At the back of a servo motor this part closes the housing, guides the rotor's sliding bearing and carries the angle sensor. Stations are in mm behind the housing's rear face.
- Housing: 73 square with hollow corners, bore 56, four M4 threads at (±29.5, ±19), and a 3.4 mm hole, 4 deep, at 32 radius on one diagonal. It takes a 3 x 8 spring pin that is pressed into this part and stands out by 3.
- Bearing 28 x 8, from 0 to 8. It must slide as the shaft grows. Behind it go a wave washer, 1.4 high under its 40 N load, and a 0.5 steel shim.
- A cover plate with a 56 bore lies from 11 to 16.
- Resolver stator: 36.8 across, front face at 14, turned to zero by hand, held by three M3 clamps on a 45 circle.
- The resolver's plug, 9.3 x 2.8, passes through above the bearing, 22 from the axis.
- IP65; about 105 °C; 2,000 a year.

The housing's hollow-cornered outline would be slow to mill 2,000 times a year, so the part is die-cast in A380. Bearing seat, spigots and resolver recess are then turned.

The bearing seat is 28.01 mm, a G6 fit in which the outer ring can slide. Its floor lies at 9.9 mm: 8 for the bearing, 1.4 for the loaded wave washer and 0.5 for the shim, which keeps the spring off soft aluminium.

The flange is 11 mm thick. A 56 mm spigot enters the housing by 5.5 mm, and a 56 mm boss behind fills the cover plate. Each has an O-ring groove. The resolver sits 2 mm deep in the boss and can turn there until it is clamped.

Drafted pockets from both sides leave webs of 3 mm in the flange and 5 mm in the boss, and avoid thick metal. A 14 x 5.5 mm window lets the plug through.

The part in FreeCAD (millimetres):

```python
"""Rear shield."""

import math

import FreeCAD as App
import Part
from FreeCAD import Vector

CLEAR = {3: 3.4, 4: 4.5, 5: 5.5, 6: 6.6}
SPIGOT_PLAY = 0.03
CORD_GROOVE = 2
CORD_DEPTH = 1.2
SIDE_DRAFT, CORE_DRAFT, CAST_R = 1, 3, 0.7
STOCK = 0.5  # on the machined faces of die castings
CORNER_D = 103
FRAME = 73
LOBE, LOBE_R, NOTCH, NOTCH_R = 24.3, 1.5, 26.8, 4  # the hollow corners
PORT = (29.5, 19)  # the shields' screws
STATOR_D = 56
STATOR_PIN = 3
SHIELD_PIN_R = 32
REAR_T = 11
REAR_SPIGOT_L = 5.5
REAR_BEARING, REAR_BEARING_PLAY = (12, 28, 8), 0.01  # 6001; it slides in a G6 seat
WAVE_HEIGHT, SHIM = 1.4, (22, 27.9, 0.5)  # the wave washer stands 3.4 high when free, and pushes with 40 N
LEAD_WINDOW, LEAD_WINDOW_R = (14, 5.5), 22  # the resolver's plug passes through it
WEB = 3
RESOLVER_D = 36.8
RESOLVER_SEAT = 2
RESOLVER_CIRCLE = 45
PLATE_T = 5
ORIGIN, Z_AXIS = Vector(0, 0, 0), Vector(0, 0, 1)


def polar(radius, angle):
    return radius * math.cos(math.radians(angle)), radius * math.sin(math.radians(angle))


def corners(across, along, at=0):
    return [(i * across / 2, at + j * along / 2) for i, j in ((1, 1), (-1, 1), (-1, -1), (1, -1))]


def half_section(outside, inside):
    points = [Vector(d / 2, 0, z) for d, z in outside + inside[::-1]]
    return Part.Face(Part.makePolygon(points + points[:1]))


def o_ring_groove(d, z):
    """The outline of a spigot across its groove, whose middle lies at z."""
    floor, half = d - 2 * CORD_DEPTH, CORD_GROOVE / 2
    return [(d - SPIGOT_PLAY, z - half), (floor, z - half), (floor, z + half), (d - SPIGOT_PLAY, z + half)]


def corner_arc(before, corner, after, radius, growth=0):
    """Start, middle and end of the arc that rounds a corner. Growth changes its radius about the same centre."""
    u, v = (before - corner).normalize(), (after - corner).normalize()
    half = u.getAngle(v) / 2
    inward = (u + v).normalize()
    centre = corner + inward * (radius / math.sin(half))
    reach = radius / math.tan(half)
    points = [corner + u * reach, centre - inward * radius, corner + v * reach]
    return [centre + (p - centre) * ((radius + growth) / radius) for p in points]


SIDE_PORTS = corners(2 * PORT[0], 2 * PORT[1])
ALL_PORTS = SIDE_PORTS + corners(2 * PORT[1], 2 * PORT[0])
CLEAT_ANGLES = (30, 150, 270)
RESOLVER_HOLES = [polar(RESOLVER_CIRCLE / 2, a) for a in CLEAT_ANGLES]
DIAGONALS = (45, 135, 225, 315)
SHIELD_PIN_AT = polar(SHIELD_PIN_R, DIAGONALS[-1])


def frame_outline(z, inset=0):
    """A square with hollow corners."""
    half = FRAME / 2
    quarter = [Vector(half, LOBE, z), Vector(NOTCH, NOTCH, z), Vector(LOBE, half, z)]
    points = [App.Rotation(Z_AXIS, 90 * k).multVec(p) for k in range(4) for p in quarter]
    rounding = [(LOBE_R, -inset), (NOTCH_R, inset), (LOBE_R, -inset)] * 4
    arcs = []
    for i, (radius, growth) in enumerate(rounding):
        arcs.append(corner_arc(points[i - 1], points[i], points[(i + 1) % len(points)], radius, growth))
    edges = []
    for arc, following in zip(arcs, arcs[1:] + arcs[:1]):
        edges.append(Part.Arc(*arc).toShape())
        edges.append(Part.makeLine(arc[2], following[0]))
    return Part.Wire(edges)


INNER_CORE, SIDE_CORE, CORNER_CORE = (21.2, 6, 86), (31.8, 4.2, 42), (31.6, 4, 8)  # cored pockets: radius, width and angle


def core_section(width, depth, angle):
    """Half the section of a drafted core with a rounded end, from its middle toward +x."""
    root = Vector(width / 2, 0, 0)
    end = Vector(width / 2 - abs(depth) * math.tan(math.radians(angle)), 0, depth)
    tip = Vector(0, 0, depth)
    arc = corner_arc(root, end, tip, CAST_R)
    edges = [
        Part.makeLine(tip, ORIGIN),
        Part.makeLine(ORIGIN, root),
        Part.makeLine(root, arc[0]),
        Part.Arc(*arc).toShape(),
        Part.makeLine(arc[2], tip),
    ]
    return Part.Face(Part.Wire(edges))


def arc_core(size, z, depth):
    """A drafted pocket about the axis, its middle on +y."""
    radius, width, angle = size
    middle = Vector(radius, 0, z)
    outer = core_section(width, depth, CORE_DRAFT).translated(middle)
    inner = outer.rotated(middle, Z_AXIS, 180)
    first_end = outer.revolve(middle, Vector(0, 0, -1), 180)
    last_end = outer.revolve(middle, Z_AXIS, 180).rotated(ORIGIN, Z_AXIS, angle)
    core = outer.revolve(ORIGIN, Z_AXIS, angle).fuse([inner.revolve(ORIGIN, Z_AXIS, angle), first_end, last_end])
    return core.removeSplitter().rotated(ORIGIN, Z_AXIS, 90 - angle / 2)


def round_core(d, depth, angle=2):
    """A drafted pin along z, d across at its root."""
    return core_section(d, depth, angle).revolve(ORIGIN, Z_AXIS, 360)


def flange_cores(z, depth):
    """The pockets in a flange's rear face. The last corner has the pin's hole instead."""
    side, corner = arc_core(SIDE_CORE, z, -depth), arc_core(CORNER_CORE, z, -depth)
    return [side.rotated(ORIGIN, Z_AXIS, a - 45) for a in DIAGONALS] + [corner.rotated(ORIGIN, Z_AXIS, a - 90) for a in DIAGONALS[:-1]]


REAR_L, REAR_FLOOR = REAR_T + PLATE_T, REAR_BEARING[2] + WAVE_HEIGHT + SHIM[2]
REAR_CORD_Z, PLATE_CORD_Z = -2.8, REAR_T + 2.5
REAR_SPIGOT = [(STATOR_D - 1, -REAR_SPIGOT_L), (STATOR_D - SPIGOT_PLAY, 0.5 - REAR_SPIGOT_L), *o_ring_groove(STATOR_D, REAR_CORD_Z), (STATOR_D - SPIGOT_PLAY, 0), (CORNER_D, 0)]
REAR_BOSS = [(CORNER_D, REAR_T), (STATOR_D - SPIGOT_PLAY, REAR_T), *o_ring_groove(STATOR_D, PLATE_CORD_Z), (STATOR_D - SPIGOT_PLAY, REAR_L - 0.4), (STATOR_D - 0.8, REAR_L)]
REAR_SEAT_BORE = REAR_BEARING[1] + REAR_BEARING_PLAY
REAR_BORE = [(REAR_BEARING[1] + 1, -REAR_SPIGOT_L), (REAR_SEAT_BORE, 0.5 - REAR_SPIGOT_L), (REAR_SEAT_BORE, REAR_FLOOR), (REAR_BEARING[1] - 6, REAR_FLOOR)]
RESOLVER_RECESS = [(REAR_BEARING[1] - 6, REAR_L - RESOLVER_SEAT), (RESOLVER_D + SPIGOT_PLAY, REAR_L - RESOLVER_SEAT), (RESOLVER_D + SPIGOT_PLAY, REAR_L - 0.4), (RESOLVER_D + 0.8, REAR_L)]
RESOLVER_THREAD = 7


def rear_shield_casting():
    front = -REAR_SPIGOT_L - STOCK
    flange_t = REAR_T + 2 * STOCK
    inset = flange_t * math.tan(math.radians(SIDE_DRAFT))
    flange = Part.makeLoft([frame_outline(-STOCK), frame_outline(REAR_T + STOCK, inset)], True, True)
    spigots = Part.makeCylinder(STATOR_D / 2 + STOCK, REAR_L + STOCK - front, Vector(0, 0, front))
    casting = flange.fuse(spigots)

    inner = arc_core(INNER_CORE, front, REAR_L - RESOLVER_SEAT - WEB - front)
    cores = [inner.rotated(ORIGIN, Z_AXIS, a) for a in (0, 120, 240)]
    cores += flange_cores(REAR_T + STOCK, REAR_T + STOCK - WEB)
    port = round_core(CLEAR[4] - STOCK, 2 - REAR_T)
    cores += [port.translated(Vector(x, y, REAR_T + STOCK)) for x, y in ALL_PORTS]
    resolver_hole = round_core(5, REAR_L - RESOLVER_THREAD - front, 1.5)
    cores += [resolver_hole.translated(Vector(x, y, front)) for x, y in RESOLVER_HOLES]
    return casting.cut(cores)


def lead_window():
    length, width = LEAD_WINDOW
    r, x, y, z = width / 2, (length - width) / 2, LEAD_WINDOW_R, -REAR_SPIGOT_L - STOCK
    outline = Part.Wire([
        Part.makeLine(Vector(-x, y - r, z), Vector(x, y - r, z)),
        Part.Arc(Vector(x, y - r, z), Vector(x + r, y, z), Vector(x, y + r, z)).toShape(),
        Part.makeLine(Vector(x, y + r, z), Vector(-x, y + r, z)),
        Part.Arc(Vector(-x, y + r, z), Vector(-x - r, y, z), Vector(-x, y - r, z)).toShape(),
    ])
    return Part.Face(outline).extrude(Vector(0, 0, REAR_L + REAR_SPIGOT_L + 2 * STOCK))


turned = half_section(REAR_SPIGOT + REAR_BOSS, REAR_BORE + RESOLVER_RECESS).revolve(ORIGIN, Z_AXIS, 360)
shield = rear_shield_casting().common(turned).removeSplitter()

holes = [Part.makeCylinder(CLEAR[4] / 2, REAR_T + 2 * STOCK, Vector(x, y, -STOCK)) for x, y in SIDE_PORTS]
holes.append(Part.makeCylinder(STATOR_PIN / 2, REAR_T + 2 * STOCK, Vector(*SHIELD_PIN_AT, -STOCK)))
shield = shield.cut(holes)
shield = shield.cut(lead_window())
# M3, through to the cored holes
shield = shield.cut([Part.makeCylinder(3 / 2, RESOLVER_THREAD, Vector(x, y, REAR_L - RESOLVER_THREAD)) for x, y in RESOLVER_HOLES])

result = shield.removeSplitter()
Part.show(result)
```
